- Closes the underside of a toy car's chassis tub and shuts the split seats in which the axles' links swing.
- Datum: centre of the tub's flat underside, 69 x 68 mm; x across, y along, z up.
- Four link balls, 5.6 mm, at x ±27.3, y ±34.5, z 0. Their 2.8 mm necks leave outward, 9° off y, 6° to 39° below level. The tub holds the upper halves; its seat lips, 8.6 mm across, reach down to z -1.
- Two further links turn on 3.4 mm trunnions at y ±31, z 10.6, inside recesses 27.4 mm wide, which run outward from y ±25 and have their roof at z 14.1. The trunnions measure 16 mm from end to end, with a barrel 5 mm thick and 10 mm long in the middle. The tub's saddles bear at x ±5.2 to ±7.2 and end at z 9.8.
- The tub has 1.8 mm pilot holes for 2.3 mm screws at x ±19.5, y ±28.5.
- Loads: 30 N sideways on an axle; about 3 N from each hanging axle.
- Dry paths, sand. 5,000 a year.

The plate has to finish six seats at once, so it is one ABS moulding whose seats all open upward and need no slide.

It is 3.8 mm thick at the balls: their lower halves sink 2.9 mm and leave 0.9 mm beneath. Between the seats it is hollowed to a 2 mm floor, with grooves 0.5 mm deep in its underside. Four steps, 1 mm deep, take the tub's seat lips and so locate the plate lengthwise, within 0.1 mm. Across, they leave 0.45 mm; there the screws locate it in their 2.5 mm holes, within 0.1 mm, which the balls' play just allows. So it needs no dowels.

At each end two saddles rise 9.8 mm to meet the tub's, and close round the trunnions. A cross wall ties each pair, as the side load would otherwise bend two thin, tall blades. The screw heads sink 2 mm into the underside, clear of the ground, with 1.8 mm of plastic left under them.

The part in CadQuery (millimetres):

```python
"""Belly plate, where it sits in the car: z is measured from the ground, and the tub's underside lies at z 74.4."""

from math import atan2, cos, degrees, radians, sin, tan
import cadquery as cq

WALL = 2
DRAFT, RIB_DRAFT = 1.0, 0.6
CLEAR = 2.5
WELL_D = 4.8
AXLE_Y = 110
BALL_D = 5.6
BALL_PLAY = 0.2
NECK_D = 2.8
SEAT_LIP, SADDLE_LIP, LIP_D = 1, 0.8, 8.6  # the tub's seats reach 1 past the middle of a ball and 0.8 past that of a trunnion, which click in; the balls' lips are 8.6 across
LINK_TOP, LINK_LOW = (27.3, 34.5, 74.4), (35.5, 26)  # on the tub; on the axle, inboard of it
TRUNNION_Y = 31
TRUNNION_Z = 85
TRUNNION_D = 3.4
TRUNNION_HALF = 8
BARREL_HALF = 5
LINK_RUN = (LINK_TOP[0] - LINK_LOW[0], AXLE_Y - LINK_LOW[1] - LINK_TOP[1])
LINK_YAW = degrees(atan2(-LINK_RUN[0], LINK_RUN[1]))
TUB_X = 35
TUB_LOW = LINK_TOP[2]
KEEL_Y = 34
POCKET_X, POCKET_Y, POCKET_TOP, SOCKET_BOSS_D, PLATE_LOW = 13.7, 25, 88.5, 9.5, 70.6
PLATE_SCREW = (19.5, 28.5)
X, Z = (1, 0, 0), (0, 0, 1)
DOWN = (0, 0, -1)
SIDES = (-1, 1)


def lean(height, draft=DRAFT):
    return abs(height) * tan(radians(draft))


def block(x0, x1, y0, y1, z0, z1, r=0, draft=0):
    """A block with these sizes at z0; with draft it narrows toward z1, with negative draft it widens."""
    grow = lean(z1 - z0, -draft) if draft < 0 else 0
    if draft < 0:
        z0, z1 = z1, z0
    width, depth = abs(x1 - x0) + 2 * grow, abs(y1 - y0) + 2 * grow
    outline = cq.Sketch().rect(width, depth)
    if r:
        outline = outline.vertices().fillet(r + grow)
    base = cq.Plane(((x0 + x1) / 2, (y0 + y1) / 2, z0), X, Z if z1 > z0 else DOWN)
    return cq.Workplane(base).placeSketch(outline).extrude(abs(z1 - z0), taper=abs(draft))


MOUTH_HALF = NECK_D / 2 + 0.25
MOUTH_PLAN = [(-MOUTH_HALF, -2), (MOUTH_HALF, -2), (MOUTH_HALF, 0), (MOUTH_HALF + lean(12, 10), 12), (-MOUTH_HALF - lean(12, 10), 12), (-MOUTH_HALF, 0)]


def socket(at, yaw, low, high, reach=8):
    """A ball's seat, and the mouth in which its neck swings from low to high; yaw 0 looks along +y."""
    lower, upper = (cq.Vector(cos(radians(a)), sin(radians(a))) for a in (low, high))
    below, above = cq.Vector(lower.y, -lower.x) * MOUTH_HALF, cq.Vector(-upper.y, upper.x) * MOUTH_HALF
    swing = [(p.x, p.y) for p in (below, below + lower * reach, above + upper * reach, above)]
    plan = cq.Workplane("XY").polyline(MOUTH_PLAN).close().extrude(12, both=True)
    mouth = cq.Workplane("YZ").polyline(swing).close().extrude(5, both=True).intersect(plan)
    seat = cq.Workplane("XY").sphere((BALL_D + BALL_PLAY) / 2)
    return mouth.rotate((0, 0, 0), Z, yaw).translate(at), seat.translate(at)


CORNERS = [(sx, sy) for sy in SIDES for sx in SIDES]
SADDLE_X, SADDLE_Z = (BARREL_HALF + 0.15, BARREL_HALF + 2.2), TRUNNION_Z - SADDLE_LIP


def trunnion_seats():
    return (
        cq.Workplane("YZ")
        .pushPoints([(s * TRUNNION_Y, TRUNNION_Z) for s in SIDES])
        .circle((TRUNNION_D + 0.2) / 2)
        .extrude(TRUNNION_HALF + 0.3, both=True)
    )


LINK_SEATS = [((sx * LINK_TOP[0], sy * LINK_TOP[1], TUB_LOW), -sx * LINK_YAW if sy > 0 else 180 + sx * LINK_YAW) for sx, sy in CORNERS]


def plate_outside():
    bosses = (
        cq.Workplane(cq.Plane((0, 0, TUB_LOW), X, DOWN))
        .rarray(2 * LINK_TOP[0], 2 * LINK_TOP[1], 2, 2)
        .circle(SOCKET_BOSS_D / 2 - 0.1)
        .extrude(TUB_LOW - PLATE_LOW, taper=3)
    )
    return block(-TUB_X + 0.5, TUB_X - 0.5, -KEEL_Y, KEEL_Y, TUB_LOW, PLATE_LOW, 3, 3).union(bosses)


plate = (
    plate_outside()
    .cut(block(-TUB_X + 2.4, TUB_X - 2.4, -POCKET_Y + 0.8, POCKET_Y - 0.8, TUB_LOW, PLATE_LOW + WALL, 2, 3))
    .cut(block(-POCKET_X, POCKET_X, -KEEL_Y + 1.9, KEEL_Y - 1.9, TUB_LOW, PLATE_LOW + WALL, 1, 3))
)
for k in range(-3, 4):
    plate = plate.cut(block(-24, 24, 6.5 * k - 1, 6.5 * k + 1, PLATE_LOW, PLATE_LOW + 0.5, 0.9, 10))
for sx, sy in CORNERS:
    plate = plate.union(block(sx * SADDLE_X[0], sx * SADDLE_X[1], sy * (TRUNNION_Y - 3.6), sy * (KEEL_Y - 0.4), SADDLE_Z, PLATE_LOW + 1, draft=-RIB_DRAFT))
    plate = plate.union(block(sx * (SADDLE_X[1] + 1.2), sx * (POCKET_X - 0.6), sy * (KEEL_Y - 1.8), sy * (KEEL_Y - 0.4), POCKET_TOP - 0.3, TUB_LOW - 0.2, draft=-RIB_DRAFT))

screws = cq.Workplane("XY", origin=(0, 0, PLATE_LOW)).rarray(2 * PLATE_SCREW[0], 2 * PLATE_SCREW[1], 2, 2)
plate = plate.cut(screws.circle(CLEAR / 2).extrude(TUB_LOW - PLATE_LOW, combine=False))
plate = plate.cut(screws.circle(WELL_D / 2 + lean(2)).extrude(2, combine=False, taper=DRAFT))

for s in SIDES:
    plate = plate.union(block(-POCKET_X + 1, POCKET_X - 1, s * (KEEL_Y - 1.7), s * (KEEL_Y - 0.45), TRUNNION_Z - 3.4, TUB_LOW - 0.2, draft=-RIB_DRAFT))
# four steps take the lips of the tub's ball seats, and so locate the plate along y; along x the screws do
for sx, sy in CORNERS:
    plate = plate.cut(block(sx * (LINK_TOP[0] - SOCKET_BOSS_D / 2), sx * (TUB_X + 4), sy * (LINK_TOP[1] - LIP_D / 2 - 0.1), sy * (LINK_TOP[1] + 9), TUB_LOW, TUB_LOW - SEAT_LIP, 3))
plate = plate.cut(trunnion_seats())
for at, yaw in LINK_SEATS:
    mouth, seat = socket(at, yaw, -39, -6, 8)
    plate = plate.cut(mouth).cut(seat)

result = plate
```
